- Joins an overhung wafer dryer rotor to its motor.
- Datum: inner face of the rotor's drive plate, 7.5 mm thick. Its bore is 37 mm for 3.75 mm, then 36 mm, with a weld vee in each face.
- Motor shaft: 19.05 mm bore, 1 mm chamfer, flat end; a 4 mm slot centred 13 mm off the axis takes a dowel. A thread starts 51 mm inside.
- A 7.85 mm drawbolt enters from the cage. Its head, 11.8 mm across and 10 mm long with a 60° cone under it, carries an O-ring for a 12 mm bore. Backed off by 14 mm, it must stay inside.
- A cap, 5.5 mm long, plugs the far end with a 12.08 x 8 mm spigot.
- Drawbolt pull 8.7 kN; bending 25 N m at the motor's end face.
- Deionised water, acid traces, 80 °C. 100 a year.

Being welded into the plate, the shaft is 316L, turned from bar. Its stepped hub goes in from the cage side, so the plate cannot come off forward even if the weld cracks. The hub stands 0.5 mm proud of the plate, so it alone bears on the motor shaft.

The journal is 19.02 mm, 0.03 mm under the bore, and 44 mm long. With the cap that makes 49.5 mm, just short of the motor's thread.

The 12 mm bore is 27 mm deep: room for the head, its 14 mm of travel and the O-ring. It ends in a 60° cone down to an 8.1 mm passage. At the root, bending gives 25,000/569 = 44 MPa and the pull 8,700/171 = 51 MPa, together 95 MPa against 170. A 1 mm radius there fits the motor's chamfer.

The dowel's hole is 3.98 mm for a press fit and blind, 5.5 mm deep, so no water passes. Journal, shoulder and bores are finished after welding.

CAD program (FreeCAD, mm):

```python
"""Stub shaft."""

from math import radians, tan

import FreeCAD as App
import Part
from FreeCAD import Vector

PLATE_T = 7.5
SHAFT_D, SHAFT_L = 19.05 - 0.03, 52
HUB_L, ROOT_R = 8, 1  # the shoulder bears on the motor shaft, whose bore's chamfer clears the radius
HUB_BORE, HUB_RECESS, HUB_PLAY = 36, 37, 0.05  # the step keeps the plate from coming off forward
HUB_BEVEL = (2.5, 1.5)  # a vee in each face, welded right through and dressed flush
PASSAGE_D = 8.1
SEAL_BORE = 12
SEAL_BORE_DEPTH, BORE_LEAD_IN = 27, (1, 0.4)
SEAT_ANGLE = 60  # the cone that takes the drawbolt's pull
PIN_D, PIN_R = 4, 13  # clear of the root radius
PIN_HOLE_D = PIN_D - 0.02
PIN_DEPTH = 5.5
CAP_SEAT_DEPTH = 8.5


def seat_z(d):
    """Where the drawbolt's seat is d across, from the plate's inner face."""
    return SEAL_BORE_DEPTH + (SEAL_BORE - d) / 2 / tan(radians(SEAT_ANGLE / 2))


def hub_seam(play=0):
    """The plate's side of the hub weld, or with play the shaft's side, as radius and z."""
    (depth, width), collar, spigot = HUB_BEVEL, (HUB_RECESS - play) / 2, (HUB_BORE - play) / 2
    flare = -width if play else width
    return [(collar + flare, 0), (collar, depth), (collar, PLATE_T / 2),
            (spigot, PLATE_T / 2), (spigot, PLATE_T - depth), (spigot + flare, PLATE_T)]


def circles(part, d):
    found = [e for e in part.Edges if isinstance(e.Curve, Part.Circle) and abs(2 * e.Curve.Radius - d) < 1e-4]
    return sorted(found, key=lambda e: e.CenterOfMass.z)


def shaft_bores():
    """Seal bore and seat, then passage and cap seat, as radius and z."""
    r, passage, floor, (lead_l, lead_r) = SEAL_BORE / 2, PASSAGE_D / 2, SHAFT_L - CAP_SEAT_DEPTH, BORE_LEAD_IN
    return ([(r + lead_r, 0), (r, lead_l), (r, SEAL_BORE_DEPTH), (passage, seat_z(PASSAGE_D))],
            [(passage, floor), (r, floor), (r, SHAFT_L - lead_l), (r + lead_r, SHAFT_L)])


def turned(profile):
    """The solid of revolution about Z of a closed profile, given as radius and z."""
    points = [Vector(r, 0, z) for r, z in profile]
    face = Part.Face(Part.makePolygon(points + points[:1]))
    return face.revolve(Vector(0, 0, 0), Vector(0, 0, 1), 360)


seam, (seal_bore, cap_seat) = hub_seam(HUB_PLAY), shaft_bores()
shaft = turned([(0, 0), *seam, (seam[-1][0], HUB_L), (SHAFT_D / 2, HUB_L), (SHAFT_D / 2, SHAFT_L), (0, SHAFT_L)])
shaft = shaft.makeFillet(ROOT_R, [circles(shaft, SHAFT_D)[0]])
shaft = shaft.cut(turned([(0, 0), *seal_bore, *cap_seat, (0, SHAFT_L)]))
shaft = shaft.cut(Part.makeCylinder(PIN_HOLE_D / 2, PIN_DEPTH, Vector(PIN_R, 0, HUB_L - PIN_DEPTH)))

result = shaft
Part.show(result)
```
